A toy rover's front wheels turn on 4.75 mm plastic axles, each held in a leg's eye only 3.0 mm thick with a 5.0 mm hole; this cap sits on the eye's outer face and lengthens the bearing. From that face, the wheel begins 3.2 mm further out and meets the floor at 11.2 mm with 13 N, and two hexagon pegs of the leg, 2.4 mm across flats and 2.6 mm high, stand 6 mm either side of the axle's centre. One cap must fit left and right legs, which are mirror images, and go on by hand; 200,000 a year.

In the 3 mm eye alone, 13 N at the tread would press on the hole's outer edge with 13 × 14.2/3 = 62 N. A cap of 2.9 mm makes the bearing 5.9 mm long and halves that to 31 N. It leaves 0.3 mm to the wheel.

Adding the length as a second piece keeps each section about 3 mm thick, where one thick eye would be prone to sink. It also lets the 5 mm hole be parallel, with no draft to give the axle extra play.

The hexagon sockets lie in line with the axle's centre, so the same cap turns to suit either leg. They go right through and grip by lands that spring, for rebuilding. The cap is moulded in ABS as a 12 mm disc with two 5 mm lugs, and the tool's core forms all three holes.

The model, in FreeCAD:

```python
"""Bearing cap. The outer half of a leg's eye."""

import math
import FreeCAD as App
import Part
from FreeCAD import Vector

RIB_DRAFT = 0.6
KEY_PLAY = 0.05
GRIP = 0.06
RIB_ROOT = 0.35  # how far behind the peg's face a land is rooted
LEAD_IN = 0.3
AXLE_D = 5
EYE_D = 12
CAP_T = 2.9
LUG_D, LUG_R, LUG_ANGLE, LUG_KEY = 5, 6, 80, 2.4
ORIGIN, Z_AXIS = Vector(0, 0, 0), Vector(0, 0, 1)


def outline(points):
    return Part.makePolygon(points + points[:1])


def hexagon(across_flats, z):
    r = across_flats / 2 / math.cos(math.radians(30))
    corners = [math.radians(angle) for angle in range(0, 360, 60)]
    return outline([Vector(r * math.cos(a), r * math.sin(a), z) for a in corners])


def slope(length, draft=RIB_DRAFT):
    return abs(length) * math.tan(math.radians(draft))


def turned(section, at=ORIGIN, start=0):
    """Revolves (radius, height) points about the Z axis through at, with the seam at the start angle."""
    face = Part.Face(outline([Vector(r, 0, z) for r, z in section]))
    return face.revolve(ORIGIN, Z_AXIS, 360).rotated(ORIGIN, Z_AXIS, start).translated(at)


def disc(d, at=ORIGIN, start=0):
    return turned([(0, 0), (d / 2 - 0.3, 0), (d / 2, 0.3), (d / 2 - 0.05, CAP_T - 0.3), (d / 2 - 0.35, CAP_T), (0, CAP_T)], at, start)


def hole_ribs(across_flats, depth, width):
    """Three ribs from a hole's mouth down to depth: flat lands of that width on the peg's faces."""
    rows = [(LEAD_IN, RIB_ROOT - 0.1), *[(z, -GRIP / 2 - slope(z)) for z in (3 * LEAD_IN, depth)]]
    face = across_flats / 2
    sections = []
    for z, x in rows:
        root = width / 2 + (RIB_ROOT - x) * 0.8
        sections.append(outline([
            Vector(face + x, width / 2, z),
            Vector(face + x, -width / 2, z),
            Vector(face + RIB_ROOT, -root, z),
            Vector(face + RIB_ROOT, root, z),
        ]))
    rib = Part.makeLoft(sections, True, True)
    return [rib.rotated(ORIGIN, Z_AXIS, angle) for angle in (90, 210, 330)]


def key_hole(body, across_flats, depth, at):
    """A hexagon socket with a lead-in at its mouth and three lands."""
    size, throat = across_flats + KEY_PLAY, LEAD_IN - 0.05
    rows = [(0, size + 0.3), (throat, size), (depth, size - 2 * slope(depth))]
    socket = Part.makeLoft([hexagon(s, z) for z, s in rows], True, True)
    ribs = hole_ribs(across_flats, depth, 0.35 * across_flats)
    socket, *ribs = [s.rotated(ORIGIN, Z_AXIS, LUG_ANGLE).translated(at) for s in (socket, *ribs)]
    return body.cut(socket).multiFuse(ribs).removeSplitter()


def lugs():
    turn = App.Rotation(Z_AXIS, LUG_ANGLE)
    return [turn.multVec(Vector(s * LUG_R, 0, 0)) for s in (-1, 1)]


# the seams lie where the eye and its lugs overlap
eye = disc(EYE_D, start=LUG_ANGLE)
ears = [disc(LUG_D, at, start) for at, start in zip(lugs(), (LUG_ANGLE, LUG_ANGLE + 180))]
cap = eye.multiFuse(ears).removeSplitter()

# the shaft's hole, with a chamfered mouth
r = AXLE_D / 2
cap = cap.cut(turned([(0, 0), (r + 0.2, 0), (r, LEAD_IN), (r, CAP_T), (0, CAP_T)]))

for at in lugs():
    cap = key_hole(cap, LUG_KEY, CAP_T, at)

result = cap
Part.show(result)
```
